Three identical posts hold the two side plates of a sprue gripper 24 mm apart; two of them are also the pivots of the jaws. Each post is fixed from outside by M3 screws, 6 mm long under the head, through plates 2 mm thick. A jaw has a reamed 5 mm bore, is 23.6 mm wide and turns 15° at every cycle. At 7 bar a pivot carries 740 N across its axis, spread along the jaw's width. Oil mist and plastic dust reach the joint, and nobody will grease it regularly. With three in a gripper, 1,200 are needed a year.

The post is a plain pin, 4.95 mm in diameter and 24 mm long, so the jaw turns with 0.05 mm of play and keeps 0.4 mm along its width. It is cut from stainless 303, which machines freely and doesn't rust in a joint left dry. Both ends are faced and tapped on the lathe; the outside is then ground centreless, quick work at 1,200 a year.

M3 threads 6 mm deep take the 4 mm of screw that passes the plate. The tapping holes stop short of each other, and about 9 mm in the middle stays solid, where bending is greatest. An evenly spread load gives 740 × 24 / 8 = 2.2 N·m, or 186 MPa; annealed 303 yields at about 240. The stiff jaw bears more toward its ends, so the true stress should be lower. Wear is to be tested.

CAD program (FreeCAD, mm):

```python
"""Jaw post."""

import FreeCAD as App
import Part
from FreeCAD import Vector

Z = Vector(0, 0, 1)
PITCH = {3: 0.5}  # ISO metric coarse

FORK_Y = 12
POST_D = 5


def barrel(at, along, d, length):
    return Part.makeCylinder(d / 2, length, at, along)


def drill(body, holes):
    for at, along, d, depth in holes:
        pitch = PITCH[d]
        body = body.cut(barrel(at, along, d, depth))
        body = body.cut(barrel(at, along, d - pitch, depth + 3 * pitch))
    return body


def turned(profile):
    """Revolves a profile of (radius, place along the axis)."""
    points = [Vector(r, 0, z) for r, z in profile]
    face = Part.Face(Part.makePolygon(points + points[:1]))
    return face.revolve(Vector(0, 0, 0), Z, 360)


def bar_profile(d, length, edge):
    r = d / 2
    return [(0, 0), (r - edge, 0), (r, edge), (r, length - edge), (r - edge, length), (0, length)]


POST_PROFILE = bar_profile(POST_D - 0.05, 2 * FORK_Y, 0.2)
POST_HOLES = [(Vector(0, 0, 0), Z, 3, 6), (Vector(0, 0, 2 * FORK_Y), -Z, 3, 6)]

post = turned(POST_PROFILE)
post = drill(post, POST_HOLES)

result = post
Part.show(result)
```
